We push totes off a shuttle with a bar that swings in behind them. Please design that bar for one hand: 600 a year.

The datum is its pivot axis and the outer end of the bronze bush in which the pivot shaft turns. The bush is 16 mm outside. The shaft has a 10 mm square, with corners rounded to 12 mm, and a 20 mm cap that leaves 10.2 mm between bush and cap.

With the tote centred, its side passes 30 mm from the axis, and the bar must reach at least 80 mm in behind the tote's end. Turned up by 90°, it may stand no more than 15 mm from the axis toward the tote. There it passes the end of a cover, which begins 22 mm above the axis and stands 1.1 mm farther out than the bush.

The push is 100 N along the axis and may act at the tip. If a tote jams, the drive can press with 300 N before it stops, and the bar must not stay bent. It works in a dry warehouse.

The jam decides the material. The bar is 14 mm wide and only 6 mm thick in the direction of the push: 14 × 6² / 6 = 84 mm³. From the tip to the hub's edge is 99 mm, so 100 N gives 118 MPa and 300 N gives 354. Mild steel, with a yield of 235, would stay bent; quenched and tempered 42CrMo4 springs back.

The outline is laser-cut from plate already in that state, so nothing needs hardening afterwards. The faces are then milled, which leaves a boss of 22 × 4 mm that runs on the bush's end. Boss and bar together are 10 mm thick, which leaves 0.2 mm of play in all. The boss also keeps the bar 2.9 mm clear of the cover, which a bar of the full 10 mm would hit. The square hole is broached to 10.06 mm, and zinc protects the finished part.

The tip lies 112 mm from the axis, 82 mm in behind the tote. The hub's radius of 13 mm stays within the 15 mm allowed when the finger is up. The bar runs flush with one side of the hub and joins the other with a 4 mm fillet.

The part in CadQuery (millimetres):

```python
"""Finger. It points along x; the bar is flush with the hub's +y side, and the boss runs on the end of the bush.

The pivot axis is z. The outer face, under the cap, lies on z = 0; +z points toward the bush, whose end meets the boss at z = 10.
"""

import math

import cadquery as cq

SLIP = 0.03
FINGER_L = 112
FINGER_W = 14
FINGER_T = 6
FINGER_HUB = 26
FINGER_SQUARE = 10
FINGER_BOSS_D = 22
FINGER_BOSS_T = 4

r = FINGER_HUB / 2
neck = math.sqrt(r**2 - (r - FINGER_W) ** 2)  # x where the bar's lower side meets the hub

flat = (
    cq.Workplane("XY")
    .moveTo(0, r)
    .lineTo(FINGER_L - FINGER_W / 2, r)
    .threePointArc((FINGER_L, r - FINGER_W / 2), (FINGER_L - FINGER_W / 2, r - FINGER_W))
    .lineTo(neck, r - FINGER_W)
    .threePointArc((-r, 0), (0, r))
    .close()
    .extrude(FINGER_T)
    .edges(cq.selectors.NearestToPointSelector((neck, r - FINGER_W, FINGER_T / 2)))
    .fillet(4)
)
boss = cq.Workplane("XY").circle(FINGER_BOSS_D / 2).extrude(FINGER_T + FINGER_BOSS_T)
square = (
    cq.Workplane("XY")
    .rect(FINGER_SQUARE + 2 * SLIP, FINGER_SQUARE + 2 * SLIP)
    .extrude(FINGER_T + FINGER_BOSS_T)
)

result = flat.union(boss).cut(square)
```
